Two inset cupboard doors on a bathroom vanity are drawn shut by sprung hinges, and something must end their travel softly. Depths are from the frame's front face, heights from the underside of the oak rail above the doors.

1. The rail is 25 mm thick and 48 mm high, with a stone counter on top.
2. The shut doors' backs lie at 16 mm depth and their top edges 3 mm below the rail. They meet at the centreline with a 3 mm gap.
3. Each door closes on its own bought self-adhesive buffer, 10 mm across and 3 mm thick.
4. A hard push on a handle puts about 190 N on each buffer.
5. No fixing may show from the front. The room is damp.
6. 1,000 a year; a simple piece for a joinery works.

The buffers must sit below the rail yet further forward than its back, so the piece needs a step. I saw a block of oak, 100 x 55 x 26 mm, and rebate its upper 33 mm by 6 mm. That part lies against the rail's back; the lower 22 mm reaches forward under the rail to 19 mm depth, and a 3 mm buffer brings the stop to 16.

The buffers stick on 20 mm each side of the centreline and 12 mm below the rail. A push there levers the block about its upper edge. Two 4 mm screws sit in line with the buffers, 16 mm above the rail's underside, so each takes 190 x 45 / 17 = about 500 N. That is acceptable for 20 mm of thread in oak, and glue helps.

The screw holes are 4.5 mm, countersunk at the back, through 20 mm of wood.

CAD program (FreeCAD, mm):

```python
"""Door stop. Screwed behind the front top rail; its step reaches under the rail to the bumpers.
y runs up from the rail's underside, and z runs backward from the step's front, 19 mm behind the frame's front face."""

import FreeCAD as App
import Part
from FreeCAD import Vector

RAIL_T = 25
STOP_L, STOP_H, STOP_T, STOP_DROP, STOP_SCREW_X, STOP_SCREW_UP = 100, 55, 26, 22, 20, 16  # door stop
BUMPER_H = 3
SCREW_CLEAR = 4.5
SCREW_HEAD = 8
DOOR_T = 16
STOP_REBATE = RAIL_T - DOOR_T - BUMPER_H
STOP_SCREWS = [(s * STOP_SCREW_X, STOP_SCREW_UP) for s in (-1, 1)]

rebate = Part.makeBox(STOP_L, STOP_H, STOP_REBATE, Vector(-STOP_L / 2, 0, 0))

result = Part.makeBox(STOP_L, STOP_H, STOP_T, Vector(-STOP_L / 2, -STOP_DROP, 0)).cut(rebate)
for x, y in STOP_SCREWS:
    top = Vector(x, y, STOP_T)
    down = Vector(0, 0, -1)
    hole = Part.makeCylinder(SCREW_CLEAR / 2, STOP_T, top, down)
    # 90 degree countersink, as deep as its radius
    sink = Part.makeCone(SCREW_HEAD / 2, 0, SCREW_HEAD / 2, top, down)
    result = result.cut(hole).cut(sink)

Part.show(result)
```
